Closes the top of a small motor's housing and keeps the motor from lifting out. All heights are from the floor, on the rotor axis.
- Motor can: 7.0 mm diameter, top at z = 25.1, which may be 0.15 mm higher on a long one. A 2.4 mm bush stands 0.7 mm above it, round a turning 1 mm shaft.
- Housing below: an ABS cup with a flat rim at z = 19.4, 9.5 mm across, and a bore of about 7.4 mm. Beside the rim the arm stands up to z = 20.0, from 4.75 mm off the axis. A notch 2.2 mm wide and 1.1 mm deep lies in the rim on the side of the arm.
- Propeller hub: underside at z = 26.6, turning at up to 24,000 rpm.
- Loads: 0.23 N of thrust upward; a 10 N thumb press downward.
- The motor runs hot and needs an outlet for air.
- It need not come off again.
- 800,000 a year.

Since the joint is permanent and the cup is ABS, I choose an ABS moulding cemented to the rim with solvent. It needs no screws or clips in a wall of only 1 mm.

The outside is 9.2 mm across. The bore tapers from 7.2 mm at the mouth to 7.08 mm at the roof, so the can itself centres the cap. A lug 2 mm wide enters the cup's notch and sets the angle.

The roof's underside is at z = 25.25, which leaves the 0.15 mm for a long motor and then stops it against thrust. Its top at 26.3 clears the hub by 0.3 mm. A 3.2 mm hole passes the bush.

Four slots, 2.4 mm wide, are there to let warm air out. They run up through the edge of the roof and lean at the back, so the mould closes on them without slides. Alone, they would hardly vent the cup: below them the bore leaves only 0.07 mm round the can, about 1.5 mm². So the bore has a groove 2 mm wide and 0.4 mm deep under each of the three slots away from the lug, from the mouth up into the slot. The grooves narrow slightly upward to release from the core. They add 2.3 mm², which makes 3.8 mm² in all, and leave 0.6 mm of wall behind each groove. About 16 mm² of wall remains between the four slots; a 10 N press gives 0.6 MPa.

The part in CadQuery (millimetres):

```python
"""Motor cap."""

import math
import cadquery as cq

GAP = 0.1
DRAFT = 1.5
FINE_DRAFT = 0.6
POD_R = 4.8
POD_Z = (5.5, 26.3)
POD_STEP = 19.4
POD_NECK = 4.6
POD_LIP = 1.6
POD_SLOT, POD_SLOT_Z, SLOT_LEAN = 2.4, 22.5, 4.5
CAP_KEY, CAP_SEAM = (2.0, 1.0), 20.7  # width and height of the lug that clocks the cap in the cup's rim, and the cap's parting line
MOTOR_Z = (8.6, 25.1)
MOTOR_SPARE = 0.15
CAP_BORE = (3.54, 3.6)
CAP_GROOVE = (2.0, 0.4)  # width and depth of the grooves that lead the cup's warm air up to the slots
CAN_REST = 2.6


def tan(degrees):
    return math.tan(math.radians(degrees))


def block(x0, x1, width, z0, z1, draft):
    """A block across the x axis that narrows from z0 to z1."""
    inset = abs(z1 - z0) * tan(draft)
    return (
        cq.Workplane("XY", origin=((x0 + x1) / 2, 0, z0))
        .rect(x1 - x0, width)
        .workplane(offset=z1 - z0)
        .rect(x1 - x0 - 2 * inset, width - 2 * inset)
        .loft(ruled=True)
    )


def turned(profile):
    """A body of revolution about a vertical axis, from points of radius and height."""
    return cq.Workplane("XZ").polyline(profile).close().revolve(360, (0, 0, 0), (0, 1, 0))


def pin(d, z0, z1, draft=0.0):
    """A round boss or hole that narrows from z0 to z1."""
    return turned([(0, z0), (d / 2, z0), (d / 2 - abs(z1 - z0) * tan(draft), z1), (0, z1)])


def cap_key():
    """The lug under the cap's rim, on the side of the arm (-x)."""
    width, height = CAP_KEY
    return block(-POD_NECK, -CAN_REST, width, POD_STEP + 0.3, POD_STEP - height, 2 * DRAFT)


def cap_slot():
    """One of the four slots, on +x. Its back leans in, so that it notches the rim of the cap's roof."""
    half, top = POD_SLOT / 2, POD_Z[1] + 1
    return (
        cq.Workplane("YZ", origin=(CAN_REST, 0, 0))
        .moveTo(half + 0.12, top)
        .lineTo(half, POD_SLOT_Z + 0.7)
        .threePointArc((half - 0.2, POD_SLOT_Z + 0.2), (half - 0.7, POD_SLOT_Z))
        .lineTo(0.7 - half, POD_SLOT_Z)
        .threePointArc((0.2 - half, POD_SLOT_Z + 0.2), (-half, POD_SLOT_Z + 0.7))
        .lineTo(-half - 0.12, top)
        .close()
        .extrude(POD_R + 0.4 - CAN_REST)
        .cut(pin(2 * CAP_BORE[0], POD_SLOT_Z - GAP, top, SLOT_LEAN))
    )


def cap_groove():
    """A groove in the bore, on +x, from the mouth up into the slot. Its back follows the bore, to keep the wall even."""
    (width, depth), low, top = CAP_GROOVE, POD_STEP - GAP, POD_SLOT_Z + 0.5
    return block(CAN_REST, POD_R, width, low, top, FINE_DRAFT).intersect(
        pin(2 * (CAP_BORE[1] + depth), low, top, FINE_DRAFT)
    )


def make_motor_cap():
    """It stands on the cup's rim and shuts the motor in; its roof stops the can against the rotor's thrust."""
    (roof, mouth), high, ceiling = CAP_BORE, POD_Z[1], MOTOR_Z[1] + MOTOR_SPARE
    skirt = POD_NECK - (CAP_SEAM - POD_STEP) * tan(FINE_DRAFT)

    low, lean = POD_STEP - CAP_KEY[1], CAP_KEY[1] * tan(FINE_DRAFT)
    key = turned(
        [(skirt, POD_STEP), (skirt - lean, low), (mouth + lean, low), (mouth, POD_STEP + 0.2)]
    ).intersect(cap_key())

    outside = [(skirt, POD_STEP), (POD_NECK, CAP_SEAM), (POD_NECK - 0.07, high - 0.3), (POD_NECK - 0.37, high), (POD_LIP, high)]
    inside = [(POD_LIP, ceiling), (roof, ceiling), (mouth, POD_STEP + 0.2), (mouth + 0.2, POD_STEP)]
    cap = turned(outside + inside)
    for heading in range(0, 360, 90):
        cap = cap.cut(cap_slot().rotate((0, 0, 0), (0, 0, 1), heading))
    # No groove on the side of the lug, which needs its whole root
    for heading in (0, 90, 270):
        cap = cap.cut(cap_groove().rotate((0, 0, 0), (0, 0, 1), heading))
    return cap.union(key)


result = make_motor_cap()
```
